- Axle of one planet gear in the output stage of a robot joint's gearbox. Heights from the outer face of the carrier's back plate, z 0.
- Back plate: 1.5 mm thick, with a 6.53 mm hole.
- Flange of aluminium 7075: face at z 10.2, with a blind 6.5 mm reamed hole 6 mm deep; it must hold the pin firmly.
- Between them a needle bearing without an inner ring, 8 mm bore, from z 1.85 to 9.85, and a 0.25 mm thrust washer at each end, 8.05 mm bore.
- The plate's pillars must seat on the flange without the pin in their way.
- Load: 1,000 N at peak and 400 N rated, at z 5.85; 140 rpm, reversing, in grease.
- 3,000 a year.

The needles run directly on the pin, so it needs a hard, round surface. I turn it from 100Cr6, harden it through to 60 HRC, and grind the raceway and both ends.

The raceway is 8 mm across. It ends in a shoulder on the flange, which sets the depth as the pin is pressed in. The end in the flange is 6.52 mm, 0.02 tight, and stops 0.5 mm short of the hole's bottom.

The other end is 6.5 mm, with 0.03 of play, so that the back plate slips over three pins at once. The raceway starts at z 1.55, 0.05 clear of the plate, so the pillars seat first.

Even with no help from the plate, the pin bends at the flange with 1,000 × 4.35 / 27 = 161 MPa, which is little for hardened bearing steel.

The model, in OpenSCAD:

```openscad
// Planet pin.

$fn = 96;

NECK_L = 20;
COLLAR_L = 7.5;
GEAR_HOUSING_L = 19;
CAP_H = 8.5;
// chamfers
EDGE = 0.3;
SEAM = 0.2;
LEAD_IN = 0.5;
GROUND_PRESS = 0.02;
NEEDLE_BORE = 8;
INPUT_FACE = 3.5;
END_GAP = 0.3;
STAGE_GAP = 0.6;  // before and behind the first stage
PILOT_L = 1.1;
PARTITION_T = 0.3;
SEALANT = 0.1;
BEARING_SUNK = 3;  // depth of the output bearing in the gear housing
INPUT_CARRIER_T = 2;
CARRIER_PLATE = 1.5;
PIN_END_D = 6.5;
PIN_DEPTH = 6;
PIN_SHORT = 0.05;  // its raceway stops short of the back plate, so that the pillars seat
Z_HOUSING = CAP_H;
Z_GEAR_HOUSING = Z_HOUSING + NECK_L + COLLAR_L;
Z_FRONT_RING = Z_GEAR_HOUSING + GEAR_HOUSING_L;
Z_PARTITION = Z_GEAR_HOUSING - PILOT_L - SEALANT - PARTITION_T;
Z_INPUT_PLANET = Z_PARTITION + PARTITION_T + STAGE_GAP;
Z_INPUT_CARRIER = Z_INPUT_PLANET + INPUT_FACE + END_GAP;
Z_CARRIER = Z_INPUT_CARRIER + INPUT_CARRIER_T + STAGE_GAP;
Z_FLANGE = Z_FRONT_RING - BEARING_SUNK;
CARRIER_L = Z_FLANGE - Z_CARRIER;

PIN_RACE_Z = CARRIER_PLATE + PIN_SHORT;
PIN_L = CARRIER_L + PIN_DEPTH - LEAD_IN;

module pin_section() {
    end_r = PIN_END_D / 2;
    race_r = NEEDLE_BORE / 2;
    press_r = (PIN_END_D + GROUND_PRESS) / 2;
    polygon([
        [0, 0],
        [end_r - EDGE, 0],
        [end_r, EDGE],
        [end_r, PIN_RACE_Z],
        [race_r - SEAM, PIN_RACE_Z],
        [race_r, PIN_RACE_Z + SEAM],
        [race_r, CARRIER_L],
        [press_r, CARRIER_L],
        [press_r, PIN_L - LEAD_IN],
        [press_r - LEAD_IN, PIN_L],
        [0, PIN_L]
    ]);
}

module pin() {
    rotate_extrude() pin_section();
}

pin();
```
